A toy drone of 126 g lands on two of these, one on each side. Datum: floor z 0, x outward from the aircraft's middle plane, y along it from midway between the sockets; mm.
- Two upright sockets in the belly at x 26, y ±30.5, open downward at z 47. The bore is 4.15, narrowing to 4.04 at z 54.
- At z 54 the bore opens onto two ledges, one toward each end of y. A bridge at z 56.2 takes the landing load.
- It must touch the floor at least 45 out from the middle plane, so that the aircraft does not tip.
- Drops from 1.5 m, 1.9 J, sometimes on one side first.
- It goes in by hand without tools, stays in flight, and comes out again with a firm pull.
- 200,000 a year.

A springy loop suits hard landings better than a stiff foot, so the skid is a 4 mm round rod of polypropylene, moulded in its final shape and parted along its middle line.

Each end stands upright in its socket with its tip against the bridge, so landing loads go straight into the belly and not through the snap. Below the belly the legs sweep outward to a rail 51.3 mm from the middle plane, with its corners 93 mm apart.

The ends are split by a slit 1.3 mm wide and 7.4 mm deep. Barbs stand 0.4 mm proud on either side, 4.8 mm across in all. The halves close by 0.8 mm to pass the neck and spring out over the ledges. The barbs slope on both faces, so a firm pull closes them again.

CAD program (CadQuery, mm):

```python
"""Skid. Its split ends carry barbs, which a firm pull draws out of the sockets again.

It lies as it is moulded, with the origin at the middle of the rail's axis. SKID_LINE is in the brief's datum;
SKID_Y is the loop's place along the aircraft, and drops out of the shape.
"""

import math
import cadquery as cq

SKID_Y = -5.5
SKID_D = 4
SKID_LINE = [(26, 30.5, 56.2, 0), (26, 30.5, 39, 16), (49.5, 47.5, 16.5, 15), (51.3, 46.5, SKID_D / 2, 7)]
SKID_LEAN = 28  # of the plane that it is moulded in, from upright
SKID_SLIT, SKID_BARB, SKID_BARB_R = (7.4, 1.3), 0.4, 1.4  # the split ends that snap into the sockets
SKID_PLACE = cq.Location(cq.Vector(SKID_LINE[-1][0], SKID_Y, SKID_LINE[-1][2]), cq.Vector(0, 1, 0), 90 - SKID_LEAN)


def skid_corners():
    """The corners of the skid's middle line, lying as it is moulded, with their radii."""
    half = [
        (cq.Vector((SKID_PLACE.inverse * cq.Location(cq.Vector(x, SKID_Y + y, z))).toTuple()[0]), r)
        for x, y, z, r in SKID_LINE
    ]
    return half + [(cq.Vector(p.x, -p.y, p.z), r) for p, r in half[::-1]]


def bent(corners):
    """A path of straights and arcs through corners (point, radius)."""
    edges, last = [], corners[0][0]
    for (a, _), (b, r), (c, _) in zip(corners, corners[1:], corners[2:]):
        back, on = (a - b).normalized(), (c - b).normalized()
        half = back.getAngle(on) / 2
        start, end = b + back * (r / math.tan(half)), b + on * (r / math.tan(half))
        middle = b + (back + on).normalized() * (r / math.sin(half) - r)
        edges += [cq.Edge.makeLine(last, start), cq.Edge.makeThreePointArc(start, middle, end)]
        last = end
    return cq.Wire.assembleEdges([*edges, cq.Edge.makeLine(last, corners[-1][0])])


corners = skid_corners()
path = bent(corners)
start, finish = corners[0][0], corners[-1][0]
along = (corners[1][0] - start).normalized()

r = SKID_BARB_R
barb = (
    cq.Workplane("XZ")
    .polyline([(0, 0), (r - 0.7, 0), (r, 1.6), (r, 1.95), (r - 0.7, 2.35), (0, 2.35)])
    .close()
    .revolve(360, (0, 0, 0), (0, 1, 0))
)

# The ring that tapers a tip by 0.45 over a length of 2
rim = SKID_D / 2
taper = (
    cq.Workplane("XZ")
    .polyline([(rim - 0.675, -1), (rim + 0.225, 3), (rim + 1, 3), (rim + 1, -1)])
    .close()
    .revolve(360, (0, 0, 0), (0, 1, 0))
)

skid = (
    cq.Workplane(cq.Plane(start, along.cross(cq.Vector(0, 1, 0)), along))
    .circle(SKID_D / 2)
    .sweep(path)
)
for tip in (start, finish):
    skid = skid.cut(taper.val().moved(cq.Plane(tip, (0, 1, 0), along).location))
    for side in (1, -1):
        seat = cq.Plane(tip + cq.Vector(0, side * (SKID_D / 2 + SKID_BARB - r), 0), (0, -side, 0), along)
        skid = skid.union(barb.val().moved(seat.location))

slits = (
    cq.Workplane("XY", origin=(0, 0, start.z))
    .pushPoints([(start.x, start.y), (start.x, -start.y)])
    .slot2D(2 * SKID_SLIT[0] * along.x, SKID_SLIT[1])
    .extrude(2 * SKID_D, both=True)
)

result = skid.cut(slits)
```
